A robot arm's turret turns on a round base in a wet counter. Needed is the left half of its cover.

Datum: turning axis and deck; heights from the deck, y rearward, distances sideways from the turret's middle plane.
- Fixed base disc: 164 mm across, top at height 14. Drips must not run onto it.
- Fixed sensor on the deck: 88 to 105 mm from the turning axis, top at height 19.5. The cover turns over it.
- Bracket: face 66 mm out, M3 threads at height 103, y −55 and 67.
- Inside, a motor's end reaches 68 mm out, at y −32, height 50.
- Shoulder axis at height 165. The upper arm carries a round bead there, 124 mm across at its rim and 68 mm out, which stays visible.
- The upper arm, 126 mm wide, leans both ways. It crosses the front wall no lower than height 170 and the rear wall no lower than 190.
- A fixed torso stands beside it: stay within 113 mm of the turning axis.
- It comes off sideways for service, and meets a right half at the middle.
- Gloss white; 80 a year; no mould.

Without a mould, a curved cover with bosses is best sintered: PA12, 3 mm wall, painted gloss white.

The lower edge is at height 21, 7 mm above the disc and 1.5 mm above the sensor, and lies outside the disc's 82 mm radius all round. Water running down the skin drips past the disc.

In plan the cover is a rounded oblong, 97 mm to the side at its foot, so the motor's end fits inside. Its farthest point is about 110 mm from the turning axis, which clears the torso.

The sides end at height 185 and the rear corner rises to about 203, to hide the mechanism behind the shoulder. Two saddles let the arm lean: down to height 161 in front and 185.5 behind.

A U-shaped notch of 65.5 mm radius leaves the shoulder bead in view. Its rim turns inward to 66 mm from the middle, so one doesn't look past the bead into the turret.

Two bosses stand on the bracket, and two screws from the side release the half.

The part in build123d (millimetres):

```python
"""Turret shell left.

x is the height above the deck, along the turning axis; y points rearward; z is the distance sideways, and this half lies at negative z.
"""

import math
from functools import cache
from build123d import *

SHOULDER = (0, 165)
WALL, SEAM = 3, 0.25
TURRET_RIBS = ((21, -88, 21, 100, 97, 2.3, 0), (60, -89, 60, 103, 94, 2.5, 0), (105, -89, 105, 104, 88, 2.9, 0),
               (160, -88, 160, 105, 81, 3, -0.05), (214, -82, 214, 103, 73, 3.1, -0.05))
SADDLE_FRONT, SADDLE_REAR = 161, 185.5  # the rear one clears the upper arm even when it leans back hard on its rubber stop
NOTCH_R = 65.5
TURRET_SCREWS = ((103, -55, 76), (103, 67, 76))
SHELL_HOLE = (3.6, 3.4)
BRACKET = (61, 66)


def polar(radius, angle, centre=(0, 0)):
    return centre[0] + radius * math.cos(math.radians(angle)), centre[1] + radius * math.sin(math.radians(angle))


def rounds(points, diameter, z0, z1, mode=Mode.ADD):
    """Cylinders along z in the part that is being built."""
    with Locations(*[(p[0], p[1], (z0 + z1) / 2) for p in points]):
        Cylinder(diameter / 2, abs(z1 - z0), mode=mode)


def holes(points, diameter, z0=-200, z1=200):
    rounds(points, diameter, z0, z1, Mode.SUBTRACT)


def outline(points, radius=0, mode=Mode.ADD):
    """A polygon with rounded corners in the sketch that is being built."""
    face = Face(Wire.make_polygon(points))
    face = face if face.normal_at().Z > 0 else Face(Wire.make_polygon(points[::-1]))
    add(face.fillet_2d(radius, face.vertices()) if radius else face, mode=mode)


def end_ribs(rib, depth, full, lean=0):
    """Ribs that round off an end beyond this rib, tip first; full: 2 a dome, 5 a barrel with round edges; lean: toward the back."""
    x0, y0, x1, y1, half, n, skew = rib
    heading, ribs = math.degrees(math.atan2(x0 - x1, y1 - y0)) + lean, []
    for f in (0.12, 0.22, 0.35, 0.5, 0.65, 0.8, 0.92):
        s = math.sqrt(1 - f * f)
        x, y = polar(depth * s, heading, ((x0 + x1) / 2, (y0 + y1) / 2))
        dx, dy = f * (x1 - x0) / 2, f * (y1 - y0) / 2
        ribs.append((x - dx, y - dy, x + dx, y + dy, half * (1 - s ** full) ** (1 / full), n, skew * f))
    return ribs


def faired(ribs, spacing):
    """Ribs at even steps on fair curves through the given ones."""
    steps = [math.dist(a[:5], b[:5]) for a, b in zip(ribs, ribs[1:])]
    rates = [[(v - u) / h for u, v in zip(a, b)] for a, b, h in zip(ribs, ribs[1:], steps)]
    slopes = [rates[0], *([(p * k + q * h) / (h + k) for p, q in zip(a, b)] for a, b, h, k in zip(rates, rates[1:], steps, steps[1:])), rates[-1]]
    count, out = max(round(sum(steps) / spacing), 2 * len(ribs) - 4), []
    for i in range(count):
        s, k = i * sum(steps) / (count - 1), 0
        while k < len(steps) - 1 and s > steps[k]:
            s, k = s - steps[k], k + 1
        t, h = s / steps[k], steps[k]
        out.append([(1 + 2 * t) * (1 - t) ** 2 * a + t * (1 - t) ** 2 * h * p + t * t * (3 - 2 * t) * b + t * t * (t - 1) * h * q
                    for a, b, p, q in zip(ribs[k], ribs[k + 1], slopes[k], slopes[k + 1])])
    return out


def ease(t):
    t = min(max(t, 0), 1)
    return t * t * (3 - 2 * t)


def tongue_height(point, tip, faded, half, widening, height):
    above = point.X - tip - half
    inside = half + widening * max(above, 0) - math.hypot(min(above, 0), point.Z)
    return height * ease(0.5 + inside / 11) * ease((faded - point.X) / (faded - tip - half))


def rib_points(rib, count, tongues):
    """Half a rib, from its belly point over the side to its back point."""
    x0, y0, x1, y1, half, n, skew = rib
    points = []
    for k in range(count + 1):
        c, s = -math.cos(k * math.pi / count), abs(math.sin(k * math.pi / count))
        size = (abs(c) ** n + s ** n) ** (1 / n)
        c, s = c / size, s / size
        point = Vector((x0 + x1 + c * (x1 - x0)) / 2, (y0 + y1 + c * (y1 - y0)) / 2, s * half * (1 + skew * c))
        points.append(point - Vector(0, ease(-3 * c) * sum(tongue_height(point, *tongue) for tongue in tongues), 0))
    return points


@cache
def skin(ribs, ends=(None, None), wall=0, below=0, tongues=()):
    """The +z half of a body lofted through its ribs; with a wall, the room inside it. It reaches `below` past the seam."""
    (start, end), (spacing, last) = ends, (4.5, 36) if tongues else (16, 16)
    ribs = [*(end_ribs(ribs[0], -start[0], start[1]) if start else ()), *ribs, *(end_ribs(ribs[-1], *end)[::-1] if end else ())]
    net, wires = [rib_points(rib, last, tongues) for rib in faired(ribs, spacing)], []
    for i, row in enumerate(net):
        before, after = net[max(i - 1, 0)], net[min(i + 1, len(net) - 1)]
        ahead, points = (row[-1] - row[0]).cross(Vector(0, 0, 1)).normalized(), []
        for k, point in enumerate(row):
            across = row[k + 1] - row[k - 1] if 0 < k < last else Vector(0, 0, last / 2 - k)
            inward = across.cross(after[k] - before[k]).normalized()
            if i in (0, len(net) - 1):
                inward += ahead * ((-1 if i else 1) * (1 if ends[i > 0] else -0.3) - inward.dot(ahead))
            points.append(point + inward * wall - Vector(0, 0, below * (k in (0, last))))
        ways = [Vector(0, 0, (points[1] - points[0]).length), Vector(0, 0, -(points[-1] - points[-2]).length)]
        wires.append(Wire([Edge.make_spline(points, ways, parameters=list(range(last + 1)), scale=False), Edge.make_line(points[-1], points[0])]))
    return Solid.make_loft(wires)


def room(ribs, ends, screws, foot):
    """The hollow of a shell, less the bosses that stand on the frame at `foot`."""
    with BuildPart() as part:
        add(skin(ribs, ends, WALL, 0.4))
        for (x, y, seat), z in zip(screws, foot):
            with Locations((x, y, z)):
                Cone(4.5, 10, seat + 12 - z, align=(Align.CENTER, Align.CENTER, Align.MIN), mode=Mode.SUBTRACT)
    return part.part


def dimples(screws, drilled=True, sizes=SHELL_HOLE):
    """Flared recesses for the screw heads."""
    bore, seat = sizes
    with BuildPart(mode=Mode.PRIVATE) as dimple:
        with BuildSketch(Plane.XZ):
            with BuildLine():
                Polyline((7.5, 7), (8, 16), (0, 16), (0, 0), (seat, 0))
                ThreePointArc((seat, 0), (seat + 0.37 * (7.5 - seat), 3.8), (7.5, 7))
            make_face()
        revolve(axis=Axis.Z)
    with Locations(*screws):
        add(dimple.part, mode=Mode.SUBTRACT)
    if drilled:
        holes(screws, bore, 0)


def cut_seam():
    split(bisect_by=Plane.XY.offset(SEAM), keep=Keep.TOP)


@cache
def make_turret_shell_right():
    shoulder = [(SHOULDER[1], 0)]
    with BuildPart() as hollow:
        add(room(TURRET_RIBS, (None, None), TURRET_SCREWS, [BRACKET[1]] * 2))
        rounds(shoulder, 2 * (NOTCH_R + 4), 66, 100, Mode.SUBTRACT)  # the notch's rim turns in toward the shoulder bead
    with BuildPart() as part:
        add(skin(TURRET_RIBS))
        add(hollow.part, mode=Mode.SUBTRACT)
        with BuildSketch():  # low in front, hooded behind
            outline([(185, -120), (185, 66), (206, 84), (206, 120), (230, 120), (230, -120)], 8)
        extrude(amount=110, both=True, mode=Mode.SUBTRACT)
        for low, reach in ((SADDLE_FRONT, 120), (SADDLE_REAR, -120)):  # saddles for the upper arm
            with BuildSketch(Plane.XZ):
                with Locations((low + 34, 0)):
                    Ellipse(34, 69)
            extrude(amount=reach, mode=Mode.SUBTRACT)
        with BuildSketch(Plane.XZ.shift_origin((SHOULDER[1], 0, 0))):
            outline([(0, 30), (NOTCH_R, 30), (NOTCH_R, 76), (NOTCH_R + 4, 100), (0, 100)])
        revolve(axis=Axis((SHOULDER[1], 0, 0), (0, 0, 1)), mode=Mode.SUBTRACT)
        dimples(TURRET_SCREWS)
        cut_seam()
    return part.part


shell = make_turret_shell_right()

with BuildPart() as part:
    add(shell)
    mirror(about=Plane.XY, mode=Mode.REPLACE)

result = part.part
```
